A crossbar moves three live switch blades together, and earthed steel links push it between them. The spacer fills the crossbar between a live lug and a link.
- It slides over a 10 mm insulating rod.
- One end meets an 18 mm steel washer on the live lug; the other, 34.5 mm away, meets the end face of an earthed steel bush, 13.2 outside and 10.2 inside.
- A link plate with a 13.4 mm hole turns on that bush, right beside the spacer, and must not slide off.
- End caps clamp the whole stack with about 750 N.
- Surface path from live to earthed metal: at least 12.5 mm at 380 V.
- Annual quantity 40,000.

Length is set by the neighbours, and at 34.5 mm it gives well over the surface path asked for. What remains is to carry 750 N in a thin, mouldable tube. I choose BMC, compression moulded standing on its wide end.

The bore tapers from 10.9 to 10.2 mm and the core from 14.5 to 13.8 mm, both at 0.6°, so the wall stays 1.8 mm all along. The clamp load bears on the bush's 55 mm² end face: 750 / 55 = 14 MPa, low for this material.

Six ribs, at most 2.6 mm wide, stiffen the tube without a thick wall. They taper from 18 mm across at the lug, the size of its washer, to 15 mm at the link. There they matter most: the core alone overlaps the link's 13.4 mm hole by only 0.2 mm a side, while the ribs overlap it by 0.8 mm.

CAD program (build123d, mm):

```python
"""Spacer."""

from math import radians, tan
from build123d import *

PITCH = 85
SLIM_DRAFT = 0.6
BLADE_T = 3
CHEEK_T = 1.5
CHEEK_X = BLADE_T / 2 + CHEEK_T
BAR_BORE = 10.2
BAR_WASHER_T = 1.6
BUSH_L = 6.8
SPACER_L = PITCH / 2 - CHEEK_X - BAR_WASHER_T - BUSH_L / 2
SPACER_D, SPACER_TIP_D, SPACER_CORE_D, RIBS, RIB_T = 18, 15, 14.5, 6, 2.6
UP = (Align.CENTER, Align.CENTER, Align.MIN)

with BuildPart() as spacer:
    with BuildSketch():
        with PolarLocations(0, RIBS // 2, angular_range=180):
            Rectangle(SPACER_D + 2, RIB_T)
    extrude(amount=SPACER_L, taper=SLIM_DRAFT)
    Cone(SPACER_D / 2, SPACER_TIP_D / 2, SPACER_L, align=UP, mode=Mode.INTERSECT)
    with BuildSketch():
        Circle(SPACER_CORE_D / 2)
    extrude(amount=SPACER_L, taper=SLIM_DRAFT)
    Cone(BAR_BORE / 2 + SPACER_L * tan(radians(SLIM_DRAFT)), BAR_BORE / 2, SPACER_L, align=UP, mode=Mode.SUBTRACT)

result = spacer.part
```
